- Keeps a lithium pouch cell from rattling in the belly of a small toy quadcopter, and cushions it in a 1 m fall.
- The cell: 25 x 42 x 8 mm, 16 g, soft-walled, with rounded edges. It lies flat against the roof of its bay and may swell to 8.8 mm with age.
- The door below: its flat inner face is 1.4 mm under a new cell and 0.6 mm under a swollen one. The part travels with the door, which is taken off for every charge.
- Clear width between the door's side flanks: 25.7 mm.
- No hard edge may press on the pouch.
- Yearly need: 100,000.

The gap under the cell shrinks from 1.4 to 0.6 mm over its life, so the pad must stay springy over that whole range. Foam does; a moulded rib would rattle at first and later dent the pouch.

At 2 mm thick the foam is squeezed by 0.6 mm, or 30%, under a new cell. That holds it against the roof. Under a swollen cell 0.6 mm is left, a squeeze of 70%, and the door can still close.

It measures 14 x 24 mm, smaller than the cell's face, so it presses on the flat middle and keeps off the rounded edges. It also limits the force on the door. The corners are rounded 1.8 mm.

Adhesive holds it to the door, so it cannot be lost when the cell comes out. A steel-rule die blanks it from strip.

CAD program (CadQuery, mm):

```python
"""Cell pad."""

import cadquery as cq

CELL_PAD = (14, 24, 2)
SHEET_CORNER = 1.8
size = CELL_PAD
corner = SHEET_CORNER

result = (
    cq.Workplane("XY")
    .rect(size[0], size[1])
    .extrude(size[2])
    .edges("|Z")
    .fillet(corner)
)
```
